Please design the plate that lies on top of a racing quadcopter's four arms and carries its flight boards. Datum is the plate's centre, x fore and aft.

An identical arm lies under each corner at 45 degrees, about 10.8 mm wide. Its M3 clamp screws are at (±25.2, ±15.2) and (±36.5, ±26.5). They come from below, and nobody can hold anything on top once the boards are in. Posts of 6 mm stand at (±36.75, ±14.5), with M3 screws from below. Boards use M3 on 20 and 30.5 mm squares about the centre.

Each rotor pulls up 18 N on its arm, 81 mm out from the inner clamp screw. A second plate under the arms shares the bending. Every gram counts. We need 200 a year.

The plate has to hold four arms against bending and give their screws a thread that stays put. I rout it from 2 mm woven carbon and epoxy sheet, all from one face, with a 0.2 mm chamfer on top. Phenolic laminate would save about 1 g, but it is too soft for a racer: its modulus is about 7 GPa against some 50 along the threads of the carbon sheet, so the plate would give about seven times as far under the same pull and let the arms swing. The weave lies at 45 degrees to x, so that its threads run along all four arms; askew to them the sheet is far softer. Carbon conducts, so the boards must stand on spacers, clear of the plate.

A tab follows each arm to 25.5 mm past the inner screw. That shortens the arm's free lever to 55.5 mm, so 18 N gives 1.0 N m at the tab's end. The eight clamp holes are 4.2 mm, for M3 press nuts put in from above. The tabs are 10.8 mm wide, which leaves 5.4 mm from hole centre to edge for the knurl to press against.

Post and board holes are 3.2 mm. Round each post hole the outline is a concentric 3.3 mm radius, which leaves a 1.7 mm wall. Four windows take out a little under 1 g and leave a web across the middle. Four more holes lie near the sides, two of them 4.2 mm with the edge bulged out round them.

CAD program (build123d, mm):

```python
"""Upper plate."""

from math import cos, radians, sin
from build123d import *

PLATE_T = 2  # thickness of the woven carbon and epoxy sheet, whose threads lie at 45 degrees to x
ROTOR_X, ROTOR_Y = 165 / 2, 145 / 2  # a diagonal of 220, for five-inch propellers of 132 mm at most
ARM_ANGLE = 45
ARM_L = 81  # inner screw to rotor axis
SCREW_PITCH = 16
INNER_SCREW = (ROTOR_X - ARM_L * cos(radians(ARM_ANGLE)), ROTOR_Y - ARM_L * sin(radians(ARM_ANGLE)))
POST_X, POST_Y = 73.5 / 2, 29 / 2
M3_HOLE = 3.2  # ISO 273, fine


def on_frame(along, across=0):
    """A place given from the inner screw along the arm, in the frame's plan."""
    c, s = cos(radians(ARM_ANGLE)), sin(radians(ARM_ANGLE))
    return INNER_SCREW[0] + along * c - across * s, INNER_SCREW[1] + along * s + across * c


def four(x, y):
    return [(x, y), (-x, y), (-x, -y), (x, -y)]


def both_sides(corners):
    """Corners (x, y, radius) of one side, and back along their mirror image."""
    return corners + [(x, -y, r) for x, y, r in reversed(corners) if y]


def both_ends(corners):
    return corners + [(-x, y, r) for x, y, r in reversed(corners) if x]


POSTS = four(POST_X, POST_Y)
ARM_SCREWS = four(*INNER_SCREW) + four(*on_frame(SCREW_PITCH))
BAY_X = 29.6
LOBE_R = 3.3
ROOT_HALF = 5.4
LOBE_X, LOBE_Y = POST_X + LOBE_R, POST_Y - LOBE_R
LOBE_FOOT = on_frame((LOBE_X - on_frame(0, -ROOT_HALF)[0]) / cos(radians(ARM_ANGLE)), -ROOT_HALF)
BAY_EDGE = [(30.5, LOBE_Y, 5), (LOBE_X, LOBE_Y, LOBE_R), (*LOBE_FOOT, 10)]
TAB_L, TAB_R = 25.5, 3.5
SIDE_Y = 17.7
PLATE_CORNERS = [(BAY_X, 0, 60), *BAY_EDGE, (*on_frame(TAB_L, -ROOT_HALF), TAB_R), (*on_frame(TAB_L, ROOT_HALF), TAB_R),
                 (18.6, SIDE_Y, 20)]
END_WINDOW = [(15, 0, 2), (26.7, 9.3, 1.5), (25.8, 0, 50)]
SIDE_WINDOW = [(8.6, 4.7, 1), (3.4, 9.5, 1.5)]
SMALL_STACK, LARGE_STACK = 20, 30.5  # flight controller patterns, M3
STACK_HOLES = four(SMALL_STACK / 2, SMALL_STACK / 2) + four(LARGE_STACK / 2, LARGE_STACK / 2)
SIDE_HOLE_X, SIDE_HOLE_Y = 5, 15
SIDE_HOLES = four(SIDE_HOLE_X, SIDE_HOLE_Y)
WIDE_HOLES = [(x, y) for x, y in SIDE_HOLES if x > 0]
NUT_HOLE = 4.2  # drill for an M3 broaching nut, whose hole is 4.22 to 4.30
WIDE_HOLE, WIDE_HOLE_RIM = NUT_HOLE, 1.1
PLATE_CHAMFER = 0.2


def outline(corners):
    """A face through corners (x, y, radius)."""
    with BuildSketch() as face:
        with BuildLine():
            FilletPolyline([(x, y) for x, y, _ in corners], radius=[r for *_, r in corners], close=True)
        make_face()
    return face.sketch if face.face().normal_at().Z > 0 else Sketch([-face.face()])


def rim_edges(part, *ends):
    """The outer edges of a plate's top (-1) or bottom (0) face."""
    return [edge for end in ends for edge in part.faces().sort_by(Axis.Z)[end].outer_wire().edges()]


def plate_windows():
    return outline(both_sides(END_WINDOW)), outline(both_ends(SIDE_WINDOW))


def centre_plate_profile():
    return outline(both_sides(both_ends(PLATE_CORNERS)))


def upper_plate_profile():
    with BuildSketch() as plate:
        add(centre_plate_profile())
        with Locations(WIDE_HOLES):
            Circle(WIDE_HOLE / 2 + WIDE_HOLE_RIM)
        fillet([v for v in plate.vertices() if abs(abs(v.Y) - SIDE_Y) < 1e-6 and abs(v.X - SIDE_HOLE_X) < WIDE_HOLE], WIDE_HOLE)
        with PolarLocations(0, 2):
            add(plate_windows(), mode=Mode.SUBTRACT)
    return plate.sketch


with BuildPart() as plate:
    extrude(upper_plate_profile(), amount=PLATE_T)
    chamfer(rim_edges(plate, -1), PLATE_CHAMFER)
    with Locations(POSTS + STACK_HOLES + SIDE_HOLES):
        Hole(M3_HOLE / 2)
    with Locations(WIDE_HOLES):
        Hole(WIDE_HOLE / 2)
    with Locations(ARM_SCREWS):
        Hole(NUT_HOLE / 2)

result = plate.part
```
